- Job: carry the duct round an underwater propeller from the nose of its motor can, and let the water through.
- Datum: the nose's front face.
- Nose: 66 mm diameter for 8 mm behind the datum, then widening. A fixed 42 mm boss stands ahead of it. Three M4 screws with washers enter the face at radius 28 mm, 120° apart.
- Duct: its end face lies in the datum plane, with three M4 threads at radius 107.5 mm, at the same angles as the nose screws.
- Propeller hub: starts 13 mm ahead of the datum; the blades start about 14 mm ahead.
- Load: up to 130 N along the axis, either way.
- Sea water to 300 m, so no closed voids.
- 240 a year, six per vehicle.

Three arms on a hub is a shape that would waste most of a milled block, and 240 a year do not fill a mould. It is printed in PETG, solid, so nothing inside can flood or crush.

The hub is 76 mm across. Its 8 mm plate lies on the nose, and a skirt reaches 8 mm back over the 66 mm diameter, with 0.3 mm of play a side. The plate's 42.4 mm hole centres it on the boss, to within 0.2 mm.

The arms are only 6 mm thick across the flow but deep along it: 16 mm at the hub, 8 mm at the duct. With 130 N shared by three, each arm sees 43 N × 69.5 mm / 256 mm³ = 12 MPa at its root. Printed flat, the layers run along the arms, so this stress does not pull them apart. The ledge over the nose then needs support while printing.

PETG creeps under a tight screw. The three nose holes are therefore 6.3 mm, for steel sleeves 4 mm long that take the preload. The three duct screws have none, as the sleeves' narrow ends would sink into the duct, which is acetal. Countersunk heads would press straight on the PETG, and could work loose as it creeps. These holes are therefore plain 4.5 mm ones, for M4 × 20 button heads on 0.8 mm washers, which leave 11.2 mm of screw in the duct. The duct's designer is asked to drill its 3.3 mm holes 14.6 mm deep, but to tap them only 7 mm deep: each screw then forms its last 4 mm of thread itself, and the acetal grips it there as a lock nut does, even when the preload has gone. The duct as drawn is still tapped 13.2 mm deep: until that is changed, the screws form no thread, and nothing locks them.

The model, in CadQuery:

```python
"""Duct spider. The nose's front face is at z = 6, and the propeller lies toward +z."""

import cadquery as cq

CLEARANCE = {3: 3.4, 4: 4.5, 5: 5.5, 6: 6.6, 8: 8.5, 12: 12.5, 16: 16.5}

HUB_D = 66
CUP_SPIGOT = 42
DUCT_Z = 6
DUCT_HUB_T = 8
DUCT_STRUT_T = 6
DUCT_HUB_D, DUCT_SKIRT, DUCT_SEAT, DUCT_SLEEVE_D = 76, 8, 4, 6  # hub and struts reach back over the can's nose; steel sleeves take the nose screws' preload
THIRDS = (60, 180, 300)
NOSE_SCREW_R = 28
RING_SCREW_R = 107.5
SPIDER_ARM = [
    (0, DUCT_Z - DUCT_SKIRT),
    (RING_SCREW_R, DUCT_Z - DUCT_SKIRT),
    (RING_SCREW_R, DUCT_Z),
    (100, DUCT_Z),
    (DUCT_HUB_D / 2 + 2, DUCT_Z + DUCT_HUB_T),
    (0, DUCT_Z + DUCT_HUB_T),
]

back = cq.Workplane("XY", origin=(0, 0, DUCT_Z - DUCT_SKIRT))
bore_r = CUP_SPIGOT / 2 + 0.2

# Hub, ring screw bosses and struts
spider = back.circle(DUCT_HUB_D / 2).extrude(DUCT_SKIRT + DUCT_HUB_T)
bosses = back.polarArray(RING_SCREW_R, THIRDS[0], 360, len(THIRDS)).circle(5.7).extrude(DUCT_SKIRT)
arm = cq.Workplane("XZ").polyline(SPIDER_ARM).close().extrude(DUCT_STRUT_T / 2, both=True)
for angle in THIRDS:
    spider = spider.union(arm.rotate((0, 0, 0), (0, 0, 1), angle))
spider = spider.union(bosses)

# Recess for the can's nose, and the spigot bore
spider = spider.cut(back.circle(HUB_D / 2 + 0.3).extrude(DUCT_SKIRT))
spider = spider.faces(">Z").workplane(origin=(0, 0, 0)).hole(2 * bore_r)
spider = (
    spider.edges("%CIRCLE")
    .filter(lambda e: abs(e.radius() - bore_r) < 0.01)
    .chamfer(0.5)
)

# Ring screws, for button heads on washers
spider = (
    spider.faces(">Z")
    .workplane(origin=(0, 0, 0))
    .polarArray(RING_SCREW_R, THIRDS[0], 360, len(THIRDS))
    .hole(CLEARANCE[4])
)

# Nose screws and their sleeves
spider = (
    spider.faces(">Z")
    .workplane(origin=(0, 0, 0))
    .polarArray(NOSE_SCREW_R, THIRDS[0], 360, len(THIRDS))
    .cboreHole(DUCT_SLEEVE_D + 0.3, 10, DUCT_HUB_T - DUCT_SEAT)
)

result = spider
```
